- Job: carries the hinge of a suspension arm under the floor plate of an indoor robot.
- Datum: the flat underside of the floor plate, 8 mm aluminium, which can be drilled and tapped to suit.
- Hinge axis: level, across the robot, 66 mm below the datum. The pin is 10 mm and stays still in this part.
- On the pin swings a block 56 mm wide over its bush flanges and 40 mm long. It moves 3.5° down and 4.5° up.
- The arm on that block widens beyond 54 mm from 22 mm behind the axis.
- The axle must stay square to the plate, also after refitting.
- Loads at the pin: 220 N fore and aft, 70 N sideways, a rolling moment of up to 86 N m when one wheel hits a sill, and a yawing moment of up to 38 N m when the two wheels drive against each other to turn on the spot.
- The floor is 100 mm below the datum; stay 18 mm clear of it.
- 150 a year, dry indoor use.

The pin needs two supports in line, and the arm needs a free slot between them. I mill one U-shaped piece from 6061-T6, profiled from its face, and ream both pin holes in one pass.

- Slot: 56.4 mm, which leaves the block 0.4 mm of side play.
- Cheeks: 9.8 mm thick and 32 mm long, so they end 16 mm behind the axis, before the arm widens. The rolling moment puts 86/0.066, about 1,300 N, on each cheek. That is only about 6 MPa beside the pin hole. The yawing moment pushes one cheek forward and the other back with 38/0.066, about 580 N. At the slot's floor, 48 mm above the pin, that bends each cheek with about 17 MPa, which 6061-T6 bears easily.
- Height: 78 mm, which leaves 22 mm to the floor.
- Base: 18 mm thick, with four M6 clearance holes on 32 x 18 mm. The screw heads lie in the slot, and the 7 mm root radius stops just short of them.
- Two pressed 4 mm dowels, 20 mm apart, square the fork to the plate each time it is fitted.
- A 0.5 mm lead-in helps the pin to start.

The part in CadQuery (millimetres):

```python
"""Fork."""

import cadquery as cq

PLATE_Z = 100
ARM_Z = 44
PIVOT_BLOCK_H = 20
PIVOT_Z = ARM_Z - PIVOT_BLOCK_H / 2
FORK_W, FORK_L, FORK_GAP, FORK_BASE, FORK_TIP, FORK_ROOT_R, FORK_SCREWS, FORK_DOWELS = 76, 32, 56.4, 18, 12, 7, (32, 18), 20
PIN_D = 10
LEAD_IN = 0.5
CLEARANCE = {3: 3.4, 4: 4.5, 5: 5.5, 6: 6.6, 8: 9}
DOWEL_L = 12
DOWEL_HOLE = 3.97
SIDES = (1, -1)  # left, right

FORK_PINS = [(0, s * FORK_DOWELS / 2) for s in SIDES]


def mirrored(corners):
    """The corners of a section's right half, with those of its left half before them."""
    return [(-x, y) for x, y in corners[::-1]] + list(corners)


FORK_PIN = cq.Workplane("YZ", origin=(FORK_W / 2, 0, PIVOT_Z - PLATE_Z))


def fork_body():
    tip, gap = PIVOT_Z - PLATE_Z - FORK_TIP, FORK_GAP / 2
    return (
        cq.Workplane("XZ")
        .polyline(mirrored([(gap, -FORK_BASE), (gap, tip), (FORK_W / 2, tip), (FORK_W / 2, 0)]))
        .close()
        .extrude(FORK_L / 2, both=True)
        .edges("|Y and (not <Z) and (not >Z)")
        .fillet(FORK_ROOT_R)
        .edges("|Y and <Z")
        .chamfer(2 * LEAD_IN)
    )


fork = (
    fork_body()
    .copyWorkplane(FORK_PIN)
    .pushPoints([(0, 0)])
    .cskHole(PIN_D, PIN_D + 2 * LEAD_IN, 90)
    .copyWorkplane(cq.Workplane("XY"))
    .rarray(*FORK_SCREWS, 2, 2)
    .hole(CLEARANCE[6])
    .copyWorkplane(cq.Workplane("XY"))
    .pushPoints(FORK_PINS)
    .cskHole(DOWEL_HOLE, DOWEL_HOLE + 2 * LEAD_IN, 90, DOWEL_L / 2)
)

result = fork
```
